- Closes the hollow left rear arm of a folding drone from below, keeps three 0.7 mm motor leads in, and backs the motor's fixing.
- Datum: x along the arm from its fold axis, y across, z up from the hinge's ledge.
- Channel: underside at z = 0.2, open from x = 7.6 to 54. Between its walls it is 7.1 mm wide at the root (y = -2.3 to 4.8) and 5.4 mm at the end (y = -1.3 to 4.1). The underside then slopes down to the motor pod. Through this slope a slot 2.8 mm wide, centred on y = 2.3 and open below, takes the leads from the channel into the pod.
- Pod: axis at x = 65.4, y = 3; 17.7 mm across outside, 15.6 mm inside, lower rim at z = -1.8.
- Motor: stands on the pod's floor, z = 0.5 to 1.5. It has three M1.6 threads, 2.2 mm deep, on a 9 mm circle at 0, 120 and 240 degrees from x, reached from below with 4 mm screws.
- A boss in the arm ends at x = 20, y = 2.3, z = 2.3, with a pilot for a 1.4 mm screw.
- Thrust: 1.2 N upward.
- 100,000 a year.

Thrust pulls the motor's screws upward, so whatever lies under their heads is in the load path. I let the cover be that piece: the same three screws then hold motor and cover. It is moulded in glass-filled nylon, which creeps little under screw heads.

A disc 1.1 mm thick closes the pod. Three towers of 5.6 mm rise from it to the pod's floor. Counterbores of 3.9 mm leave 1 mm of cover under each head. With 1 mm of pod floor, a 4 mm screw still has 2 mm in the motor's thread.

From the disc a strip 1 mm thick runs inside the channel with a gap of about 0.2 mm a side at the root, less toward the motor, so the arm's walls hide its edges. A ramp joins the two levels. Near the root one small screw stops the long strip from sagging. Its pad is raised to z = 2.3, so that the head sinks below the surface.

CAD program (CadQuery, mm):

```python
"""Rear arm cover left."""

import cadquery as cq

WALL = 1.0
DRAFT = 1.0

BEAM_WALL = 1.1
ARM_LOW = 0.2
REACH = 65.4
POD_R = 8.8
POD_BORE_R = 7.8
MOTOR = (REACH, 3)
SEAT = 1.5
POD_LOW = -1.8
ROWS = [(0, 3.4, 5.9), (62, 2.3, 5.1)]  # rows: x, inner face, flush face
COVER_START = 8.2
COVER_SCREW_X = 20
COVER_SCREW_Y = 2.3
COVER_SCREW_SEAT, COVER_PAD_TOP = 1.45, 2.3  # the head lies below the surface
CHANNEL_END = 54
LEAD_SLOT_W = 2.8
MOUTH_Y = 2.3
MOTOR_BOLT_R = 4.5
MOTOR_WELL_D, MOTOR_TOWER_D = 3.9, 5.6  # DIN 974 counterbore for the M1.6 screws, and the boss round it

TONGUE_W = LEAD_SLOT_W - 0.3


def at_motor(z):
    return cq.Workplane("XY", origin=(*MOTOR, z))


def at_motor_bolts(z):
    return at_motor(z).polarArray(MOTOR_BOLT_R, 0, 360, 3)


def at_cover_screw(z):
    return cq.Workplane("XY", origin=(COVER_SCREW_X, COVER_SCREW_Y, z))


def pod_ramp():
    """Leads a rear beam's underside down to its pod."""
    x0, x1, low = CHANNEL_END + 0.2, REACH - POD_R + 1, POD_LOW + 0.1
    return (
        cq.Workplane("XZ", origin=(0, MOUTH_Y + TONGUE_W / 2, 0))
        .polyline([(x0, ARM_LOW), (x1, low), (x1 + 2, low), (x1 + 2, ARM_LOW)])
        .close()
        .extrude(TONGUE_W)
    )


def cover_strip(x1, z0, z1):
    """The part of a cover that lies between the channel's walls."""
    (_, inner0, flush0), (x_end, inner1, flush1) = ROWS

    def edge(x, a, b, s):
        return x, s * (a + (b - a) * x / x_end - BEAM_WALL - 0.12)

    corners = [
        edge(COVER_START, inner0, inner1, -1),
        edge(CHANNEL_END - 0.3, inner0, inner1, -1),
        edge(CHANNEL_END - 0.3, flush0, flush1, 1),
        edge(COVER_START, flush0, flush1, 1),
    ]
    tongue = cq.Workplane("XY", origin=(COVER_START, MOUTH_Y, z0)).box(
        x1 - COVER_START, TONGUE_W, z1 - z0, centered=(False, True, False)
    )
    return cq.Workplane("XY", origin=(0, 0, z0)).polyline(corners).close().extrude(z1 - z0).union(tongue)


floor = SEAT - WALL
low = POD_LOW - 1.1
motor_screw_seat = SEAT - 2 * WALL

pod = (
    cq.Workplane("XZ", origin=(*MOTOR, 0))
    .polyline([(0, low), (POD_R, low), (POD_R + 0.05, POD_LOW), (0, POD_LOW)])
    .close()
    .revolve(360, (0, 0, 0), (0, 1, 0))
    .edges("<Z")
    .fillet(0.4)
)

riser = (
    at_motor(low + 0.5)
    .circle(POD_R - 0.05)
    .circle(POD_BORE_R - 0.1)
    .extrude(ARM_LOW + WALL - low - 0.5)
    .intersect(cover_strip(REACH, low, ARM_LOW + 2 * WALL))
)

strip = (
    cover_strip(REACH - 3, ARM_LOW, ARM_LOW + WALL)
    .union(pod_ramp())
    .cut(at_motor(low).circle(POD_R - 0.5).extrude(3 - low))
)

towers = at_motor_bolts(low + 0.5).circle(MOTOR_TOWER_D / 2).extrude(floor - low - 0.5, taper=DRAFT)
wells = at_motor_bolts(low - 0.1).circle(MOTOR_WELL_D / 2).extrude(motor_screw_seat - low + 0.1, taper=DRAFT)
bolt_holes = at_motor_bolts(low).circle(1.9 / 2).extrude(floor + 1 - low)

pad = (
    at_cover_screw(ARM_LOW + 0.5)
    .circle(4.6 / 2)
    .extrude(COVER_PAD_TOP - ARM_LOW - 0.5, taper=DRAFT)
    .intersect(cover_strip(CHANNEL_END, ARM_LOW, COVER_PAD_TOP))
)
screw_well = at_cover_screw(ARM_LOW - 0.5).circle(3 / 2).extrude(COVER_SCREW_SEAT - ARM_LOW + 0.5, taper=DRAFT)
screw_hole = at_cover_screw(ARM_LOW).circle(1.6 / 2).extrude(COVER_PAD_TOP + 1 - ARM_LOW)

result = (
    pod.union(riser)
    .union(strip)
    .union(towers)
    .cut(wells)
    .cut(bolt_holes)
    .union(pad)
    .cut(screw_well)
    .cut(screw_hole)
)
```
